A small quadcopter's battery sits in a tray under its body, and the user must be able to take the tray off and put it back by hand, many times, with no tool. Heights are from the ground, x and y from the centre, front toward −y: the body's flat underside is at z = 15, its floor is 0.9 mm thick, and it offers two slots at y = 0, 5.6 mm long and open from x = ±13.9 to ±16.0, a 6.2 mm wide tab 1.2 mm deep at y = −21, and four 2.2 mm dowels at (±14.3, ±19.2). The cell measures 20 x 31.5 x 7.5 mm, lies centred on y = −3, warms in use and is to be held by squeezing a 6 mm foam pad on the underside by about 30%, while its plug hangs down to z = 8.8 at (0, 16.5); we need 100,000 trays a year.

The tray has to flex at its sides yet hold the cell still. ABS does both in a 0.9 mm wall, injection moulded.

Its inner floor is at z = 3.3, so the cell's top reaches 10.8 and leaves 4.2 mm for the 6 mm pad: the 30% asked for. Six ribs with sloped tops stand 0.3 mm clear of the cell and guide it in. The outside bottom stays 2.4 mm off the ground.

Two hooks, 5 mm wide, rise from the long sides and catch 0.6 mm over the body's floor. The slots leave 1.1 mm behind them, so a squeeze can move each hook clear. The sides are sunk by 0.5 mm over 24 mm to show fingers where to press.

A notch takes the tab, so the tray goes on only one way round. Twenty-six slots in the floor let air to the cell, and the ribs stand on the bars between them.

The model, in FreeCAD:

```python
"""Belly."""

import math
import FreeCAD as App
import Part
from FreeCAD import Vector

WALL = 0.9  # the least that ABS fills
STOUT_WALL = 1.05  # the cradle ribs, at their foot
DRAFT = 1.0  # degrees, on the ribs' ends, the hooks' backs and the vents
FINE_DRAFT = 0.6  # degrees, on the tray's walls, inside and out, and on the ribs' sides
SHUT_DRAFT = 3  # degrees, on the tab's notch and the hooks' sides
PLAY = 0.1  # a side, where mouldings run on each other
CATCH_PLAY = 0.15  # under each barb
COVE = 0.3  # in the inside corners of floors and roofs
SIDE = 22.9  # half the body's width
FLOOR = 15
TAB_W, TAB_DROP = 6.2, 1.2  # keys the belly
VENT_L = 1.7
VENT_PITCH = 3
BELLY_X, BELLY_Y, BELLY_BOTTOM, BELLY_CORNER = 16.4, 21.3, 2.4, 1.4
GRIP_L, GRIP_DEPTH = 24, 0.5  # the sunk sides
DENT_W, DENT_TOP, DENT_DEPTH = 8.4, 9, 0.4
HOOK_W = 5
HOOK_CATCH = 0.6
HOOK_LAND = 0.4
HOOK_TOP = 17.7
HOOK_FACE, HOOK_SEAT = BELLY_X - GRIP_DEPTH, FLOOR + WALL + CATCH_PLAY
CELL_VENT_FROM, CELL_VENT_W, CELL_VENTS = 1.2, 13, 13
CRADLE_H, CRADLE_L, CRADLE_PLAY, CRADLE_LEAD_IN, CRADLE_Y = 4.5, 2.8, 0.3, 1, (-13.5, 4.5)  # ribs round the cell, on the bars between the vents
CELL_W = 20
CELL_L = 31.5
CELL_Y, CELL_Z = -3, BELLY_BOTTOM + WALL  # it lies in the belly's cradle, and squeezes the pad under the body's floor by 30%
FAR = 60  # beyond every piece


def lean(height, angle=DRAFT):
    """How far a face with that draft leans over a height."""
    return abs(height) * math.tan(math.radians(angle))


def prism(points, way):
    """The polygon through the points, extruded along a vector."""
    return Part.Face(Part.makePolygon(points + points[:1])).extrude(way)


def turned(shape, angle=180):
    """A copy turned about the z axis."""
    return shape.rotated(Vector(0, 0, 0), Vector(0, 0, 1), angle)


def round_outline(centres, radius, z):
    """A level wire round equal circles: two for a slot along x, four (from +x, -y, counterclockwise) for a rounded rectangle."""
    sweep = 360 / len(centres)
    arcs = [Part.makeCircle(radius, Vector(x, y, z), Vector(0, 0, 1), i * sweep - 90, (i + 1) * sweep - 90)
            for i, (x, y) in enumerate(centres)]
    edges = []
    for arc, following in zip(arcs, arcs[1:] + arcs[:1]):
        edges += [arc, Part.makeLine(arc.Vertexes[-1].Point, following.Vertexes[0].Point)]
    return Part.Wire(edges)


def tapered(centres, radius, z0, z1, angle):
    """A solid that has its round outline at z0 and narrows toward z1."""
    return Part.makeLoft([round_outline(centres, radius, z0),
                          round_outline(centres, radius - lean(z1 - z0, angle), z1)], True, True)


def tiers(*rows):
    """A faceted solid through level rectangles (z, x0, x1, y0, y1): its front view, cut by its side view."""
    front = [Vector(r[1], -FAR, r[0]) for r in rows] + [Vector(r[2], -FAR, r[0]) for r in rows[::-1]]
    side = [Vector(-FAR, r[3], r[0]) for r in rows] + [Vector(-FAR, r[4], r[0]) for r in rows[::-1]]
    return prism(front, Vector(0, 2 * FAR, 0)).common(prism(side, Vector(2 * FAR, 0, 0))).removeSplitter()


def block(x0, x1, y0, y1, z0, z1, angle=DRAFT):
    """A block that has its sizes at z0 and narrows toward z1."""
    less = lean(z1 - z0, angle)
    return tiers((z0, x0, x1, y0, y1), (z1, x0 + less, x1 - less, y0 + less, y1 - less))


def coved(room):
    """The room with the edges round its floor rounded."""
    bottom = min(e.CenterOfMass.z for e in room.Edges)
    return room.makeFillet(COVE, [e for e in room.Edges if abs(e.CenterOfMass.z - bottom) < 1e-4])


def belly_tub(inset):
    """The belly's outside, or with the wall as inset its inside."""
    bottom, less = BELLY_BOTTOM + inset, lean(FLOOR - BELLY_BOTTOM - inset, FINE_DRAFT)
    x, y = BELLY_X - BELLY_CORNER, BELLY_Y - BELLY_CORNER
    tub = tapered([(x, -y), (x, y), (-x, y), (-x, -y)], BELLY_CORNER - inset, FLOOR, bottom, FINE_DRAFT)
    grip = block(BELLY_X - GRIP_DEPTH - inset - less, FAR / 2, -GRIP_L / 2 - inset, GRIP_L / 2 + inset, bottom, FLOOR, FINE_DRAFT)
    dent = block(-DENT_W / 2 - inset, DENT_W / 2 + inset, BELLY_Y - DENT_DEPTH - inset - less, FAR / 2, bottom, DENT_TOP + inset, FINE_DRAFT)
    return tub.cut([grip, turned(grip), dent, turned(dent)]).removeSplitter()


def tab_notch():
    """Takes the lower body's tab."""
    half = TAB_W / 2 + 2 * PLAY
    return block(-half, half, -SIDE, 2 * WALL - BELLY_Y, FLOOR, FLOOR - TAB_DROP - PLAY, SHUT_DRAFT)


def belly_hook():
    """Rises from the rim on the +x side and catches over the lower body's floor"""
    back, tip = HOOK_FACE - WALL, HOOK_FACE + PLAY + HOOK_CATCH
    profile = [(back, FLOOR), (HOOK_FACE, FLOOR), (HOOK_FACE + lean(HOOK_SEAT - FLOOR, FINE_DRAFT), HOOK_SEAT), (tip, HOOK_SEAT), (tip - lean(HOOK_LAND), HOOK_SEAT + HOOK_LAND),
               (HOOK_FACE - PLAY, HOOK_TOP), (back + lean(HOOK_TOP - FLOOR), HOOK_TOP)]
    hook = prism([Vector(x, -HOOK_W, z) for x, z in profile], Vector(0, 2 * HOOK_W, 0))
    return hook.common(block(0, FAR / 2, -HOOK_W / 2, HOOK_W / 2, FLOOR, HOOK_TOP, SHUT_DRAFT))


def cradle_rib(length):
    """Stands on the belly's floor; its end at x = 0 meets the cell and has a lead-in"""
    rows = ((0, 0), (CRADLE_H - CRADLE_LEAD_IN, lean(CRADLE_H - CRADLE_LEAD_IN)), (CRADLE_H, CRADLE_LEAD_IN / 2))
    return tiers(*[(CELL_Z + up, x0, length - lean(up), lean(up, FINE_DRAFT) - STOUT_WALL / 2, STOUT_WALL / 2 - lean(up, FINE_DRAFT)) for up, x0 in rows])


def make_belly():
    floor = BELLY_BOTTOM + WALL
    belly = belly_tub(0).cut(coved(belly_tub(WALL))).cut(tab_notch())

    hook = belly_hook()
    added = [hook, turned(hook)]
    rib = cradle_rib(CRADLE_L).translated(Vector(CELL_W / 2 + CRADLE_PLAY, 0, 0))
    for y in CRADLE_Y:
        added += [r.translated(Vector(0, y, 0)) for r in (rib, turned(rib))]
    for angle, length in ((90, CRADLE_L), (270, CRADLE_L / 2)):  # the front one runs into the wall
        rib = cradle_rib(length).translated(Vector(CELL_L / 2 + CRADLE_PLAY, 0, 0))
        added.append(turned(rib, angle).translated(Vector(0, CELL_Y, 0)))
    belly = belly.fuse(added).removeSplitter()

    # air for the cell
    reach = (CELL_VENT_W - VENT_L) / 2
    vent = tapered([(reach, 0), (-reach, 0)], VENT_L / 2, floor, BELLY_BOTTOM, DRAFT)
    vent_x = CELL_VENT_FROM + CELL_VENT_W / 2
    vents = [vent.translated(Vector(x, (i - (CELL_VENTS - 1) / 2) * VENT_PITCH, 0))
             for x in (-vent_x, vent_x) for i in range(CELL_VENTS)]
    return belly.cut(vents).removeSplitter()


result = make_belly()
Part.show(result)
```
